Two small wheels of a suitcase's swivelling unit turn on one cross shaft through a nylon fork. From the fork's middle, its bore opens from 6.06 mm at the centre to 6.35 mm at its end faces, 14 mm out on either side; a 696 ball bearing (6 x 15 x 5 mm, inner ring 8.9 mm across) stands against each face, and the wheel caps close the space at 23 mm. The shaft must keep both bearings in place without touching their outer rings, go in from one side during assembly, and bear 142 N on a single wheel, in rain and street dirt. The yearly need is 120,000.

Assembly from one side asks for a pin with a head at one end and a clip at the other. I make it from C10C wire, cold headed, with a rolled groove for a DIN 6799 size 5 clip. It is headed slightly oversize, ground to 5.96 mm and zinc plated to 5.98 mm, so the bearings slide on with little play.

Fork and bearings measure 28 + 2 x 5 = 38 mm. Head and groove stand 38.3 mm apart, which leaves 0.3 mm so that nothing is clamped. The head is 8.8 mm across, just under the inner ring's 8.9, so it never rubs on the turning ring. The tip ends at 21.7 mm, 1.3 mm short of the cap.

The tapered bore may support the pin only near its middle. Even then, 142 N at 16.5 mm gives 2,340 Nmm, or 112 MPa, which soft steel bears without hardening.

The model, in CadQuery:

```python
"""Axle."""

import cadquery as cq

AXLE = 6
AXLE_HALF = 19.15
SHAFT_END = 1.8


def turned(*corners):
    """A solid of revolution about z through corners (radius, z)."""
    return cq.Workplane("XZ").polyline(corners).close().revolve(360, (0, 0, 0), (0, 1, 0))


def make_shaft(d, head, high, z0, groove, root, wide):
    """A headed pin with its head under z0 and a clip groove near its tip."""
    r, tip = d / 2, groove + wide + SHAFT_END
    return turned((0, z0 - high), (head / 2, z0 - high), (head / 2, z0), (r, z0), (r, groove), (root / 2, groove),
                  (root / 2, groove + wide), (r, groove + wide), (r, tip - 0.4), (r - 0.4, tip), (0, tip))


AXLE_SIZES = (AXLE - 0.02, 8.8, 2, -AXLE_HALF, AXLE_HALF, 5, 0.75)  # 696 bearings, DIN 6799 clip 5

result = make_shaft(*AXLE_SIZES)
```
